- Locates four battery connectors under the tail deck of a drone. Two clamps press them into it from below.
- Datum: middle of the row on the deck's underside; x across, y rearward.
- Connectors: axes 10 mm below the deck, at x = ±15.5 and ±42.5, pointing rearward. Each has a waist 15 mm across and 11.4 long, between shoulders of 16 mm in front and 16.6 behind.
- Two M3 bolts at x = ±29 pass through deck, saddle and clamps.
- Unplugging pulls one connector rearward with up to 100 N. The row must not swivel.
- Contacts warm up at 150 A.
- 60 a year.

A pull on an outer connector acts 13.5 mm beside its bolt. A separate saddle on each bolt would turn. One piece across both lets the far bolt stop it with 100 × 13.5 / 58 = 23 N, so a 2.4 mm web along the deck joins the two halves.

The saddle is 11 mm long and drops into the 11.4 mm waists. The front shoulders then take the pull, about 4 MPa when saddle and clamp share it. The seats are 15 mm bores that stop 0.4 mm short of the connectors' axes, so the bolts squeeze the connectors before the halves can meet.

ASA is chosen for the warm contacts. The section is constant but for the two bolt holes, so the saddle prints standing on end. The layers then run round the seats, and the clamping force does not pull them apart.

CAD program (CadQuery, mm):

```python
"""Connector saddle. One piece under both bolts, so that pulling a plug can't swivel it.
The origin is level with the connectors' axes, 10 mm under the deck; y points up to the deck and z forward."""

import cadquery as cq

SIDES = (1, -1)
CLEAR = {2: 2.4, 3: 3.4, 4: 4.5}  # ISO 273 medium clearance holes
FOOT_H = 33
PLATE_T = 4
BODY_GAP = 25
FLOOR_Z = FOOT_H + PLATE_T  # upper face of the bottom plate
ROOF_Z = FLOOR_Z + BODY_GAP  # underside of the top plate
PLUG_Z = ROOF_Z - 10
PLUG_BODY_D = 15
CLAMP_AT, CLAMP_SPAN, CLAMP_L, CLAMP_SPLIT = (29, 231.5), 13.5, 11, 0.4
CLAMP_GAP = 1.5


def connector_half(waist):
    """Lies round a black and a red connector; z runs along the connectors."""
    outer = ROOF_Z - PLUG_Z
    profile = (
        cq.Sketch()
        .rect(2 * CLAMP_SPAN, 2 * waist)
        .push([(s * CLAMP_SPAN, 0) for s in SIDES])
        .circle(outer - 0.1)
        .circle(PLUG_BODY_D / 2, mode="s")
        .reset()
        .push([(0, 0)])
        .rect(CLAMP_SPAN / 2, 2 * CLAMP_GAP, mode="s")
        .reset()
        .push([(0, CLAMP_SPLIT - outer)])
        .rect(5 * outer, 2 * outer, mode="s")
        .reset()
        .clean()
    )
    bolt = cq.Workplane("XZ").circle(CLEAR[3] / 2 + 0.1).extrude(1.5 * outer, both=True)
    return cq.Workplane("XY").placeSketch(profile).extrude(CLAMP_L / 2, both=True).cut(bolt)


half = connector_half(ROOF_Z - PLUG_Z)
saddle = cq.Workplane("XY", origin=(0, ROOF_Z - PLUG_Z - 2.4, 0)).box(
    2 * (CLAMP_AT[0] - CLAMP_SPAN), 2.4, CLAMP_L, centered=(True, False, True)
)
for s in SIDES:
    saddle = saddle.union(half.translate((s * CLAMP_AT[0], 0, 0)))

result = saddle
```
